- Holds spare weight plates on the rear brace of a home weight bench.
- Plates have a 25.4 mm bore and measure up to 400 mm across. At least 20 kg must fit.
- It stands square on a flat steel pad, 45 × 95 mm and 2.5 mm thick, on the brace. The pad's face leans so that the peg points backward and 30° upward.
- A soft cap closes the free end. Its plug suits a 21 mm bore and goes 10 mm deep.
- Plates are pushed on and pulled off by hand, with no clip. Dry room, some knocks.
- 30,000 a year.

The 30° slope already keeps the plates on, so I need no collar or thread: a plain length of round tube will do. An outside diameter of 25 mm passes the 25.4 mm bore even with a powder coat of 0.08 mm a side. A 2 mm wall leaves the 21 mm bore that the cap wants.

I make it 150 mm long. With all 20 kg at the tip, the root sees at most 196 × 150 = 29 N·m, and with a section modulus of 770 mm³ that is 38 MPa. S355 tube has ample reserve for knocks.

Both ends are sawn square. One is welded all round to the pad, which spreads the load over the brace's thin wall. The peg is coated together with the brace and the cap is pressed in afterwards.

The part in FreeCAD (millimetres):

```python
"""Storage peg."""

import FreeCAD as App
import Part
from FreeCAD import Vector

PEG = (25, 2)  # takes standard weight plates with a 1 inch bore
STORE_L = 150

diameter, wall = PEG

outer = Part.makeCylinder(diameter / 2, STORE_L)
bore = Part.makeCylinder(diameter / 2 - wall, STORE_L)

result = outer.cut(bore)
Part.show(result)
```
